- Job: one half of the cover that closes the foot of an octagonal machine base, where floor plate and wall meet. Two identical halves go round it.
- Datum: centre and underside of the floor plate, an octagon 545 mm across flats.
- Fixing: M4 threads in the plate, 270 mm out along the corner directions 22.5°, 112.5°, 202.5° and 292.5°, 35 mm to either side of each.
- Casters: one under the middle of each side, 254 mm out, with a 30 mm collar that must bear on the plate itself.
- Wall: outer face 274.5 mm from the centre, foot 61 mm above datum. Foam tape, 5 mm thick when free, seals the gap.
- Wall panels lift 14 mm to come out, so stay under 75 mm.
- The half should come off with the casters fitted.
- Knocks from trolleys, daily wiping with disinfectant.
- 300 a year.

The half must lap the wall, clear four casters and still slide off sideways. I fold it from 2 mm aluminium sheet, laser cut and powder coated: four sides on a narrow rim that screws up under the floor plate.

The sides stand 280 mm from the centre, which leaves 3.5 mm for the 5 mm tape. They end 73 mm above the plate's underside. That laps the wall by 12 mm and stays below a lifted panel.

The rim has a notch at each caster, so the collar bears on the plate and not on thin sheet. The notches are open inward and 104 mm long. When the half is drawn straight out, the end casters cross their notches at a slant, and this length lets the 30 mm collars pass with about 1 mm to spare.

Gaps of 0.3 mm between neighbouring sides and reliefs at the bends let each side fold freely.

CAD program (FreeCAD, mm):

```python
"""Skirt, one half, way up as fitted. z = 0 is the underside of its rim, 2 mm below the underside of the floor plate."""

import FreeCAD as App
import Part
from FreeCAD import Vector
from math import cos, radians, sin, tan

CLEAR = {3: 3.4, 4: 4.5, 5: 5.5, 6: 6.6, 8: 9}  # ISO 273 medium
SQUARE = (0, 90, 180, 270)  # every other side of the octagon, by its direction in degrees
DIAGONAL = (45, 135, 225, 315)  # the sides between them
SKIN, SEAM, RELIEF = 2, 0.3, 0.5  # folded covers: sheet and inside radius, corner gap, bend relief
CASTER_R = 254
COLLAR_D = 30
BASE_A = 280  # half the width across flats
SKIRT_H = 75
SKIRT_OPEN_A, SKIRT_SCREW_R, BAND_HOLES = 250, 270, 70
SKIRT_NOTCH = 104
BAND_SPLIT = 22.5  # the two halves part at this corner and the opposite one


def polar(r, angle, z=0):
    return Vector(r * cos(radians(angle)), r * sin(radians(angle)), z)


def turn(shape, angle):
    return shape.rotated(Vector(0, 0, 0), Vector(0, 0, 1), angle)


def round_corners(plate, radius):
    upright = [e for e in plate.Edges if e.BoundBox.ZLength > SKIN / 2]
    return plate.makeFillet(radius, upright)


def polygon(sides, apothem, corner=0, rotation=22.5):
    r = apothem / cos(radians(180 / sides))
    points = [polar(r, rotation + i * 360 / sides) for i in range(sides)]
    plate = Part.Face(Part.makePolygon(points + points[:1])).extrude(Vector(0, 0, SKIN))
    return round_corners(plate, corner) if corner else plate


def tray(apothem, height):
    """An octagonal floor with eight sides folded up from it."""
    half = tan(radians(22.5))
    setback = 2 * SKIN
    flat = apothem - setback
    low = (apothem - SKIN) * half - SEAM / 2
    w = flat * half - RELIEF
    strip = Part.Face(Part.makePolygon([
        Vector(flat, -w, 0), Vector(flat, w, 0), Vector(flat, w, SKIN), Vector(flat, -w, SKIN), Vector(flat, -w, 0)]))
    bend = strip.revolve(Vector(flat, 0, 2 * SKIN), Vector(0, -1, 0), 90)
    wall = Part.makeBox(SKIN, 2 * low, height - setback, Vector(apothem - SKIN, -low, setback))
    sides = [turn(s, a) for a in sorted(SQUARE + DIAGONAL) for s in (bend, wall)]
    return polygon(8, flat).multiFuse(sides).removeSplitter()


def half_band(height, opening):
    """Four sides of the base on a narrow rim."""
    gap = 2 * RELIEF * cos(radians(22.5))
    slit = Part.makeBox(3 * BASE_A, gap, SKIN, Vector(-1.5 * BASE_A, -gap / 2, 0))
    band = tray(BASE_A, height).cut(polygon(8, opening, 10)).cut(turn(slit, BAND_SPLIT))
    return [s for s in band.Solids if s.CenterOfMass.dot(polar(1, BAND_SPLIT - 90)) > 0][0]


skirt = half_band(SKIRT_H, SKIRT_OPEN_A)

# the casters bear on the floor plate
notch = Part.makeBox(COLLAR_D + 2, SKIRT_NOTCH, SKIN, Vector(CASTER_R - (COLLAR_D + 2) / 2, -SKIRT_NOTCH / 2, 0))
notch = round_corners(notch, 8)
for a in sorted(SQUARE + DIAGONAL):
    skirt = skirt.cut(turn(notch, a))

for a in SQUARE:
    for y in (-BAND_HOLES / 2, BAND_HOLES / 2):
        hole = Part.makeCylinder(CLEAR[4] / 2, 3 * SKIN, Vector(SKIRT_SCREW_R, y, -SKIN))
        skirt = skirt.cut(turn(hole, a + BAND_SPLIT))

result = skirt
Part.show(result)
```
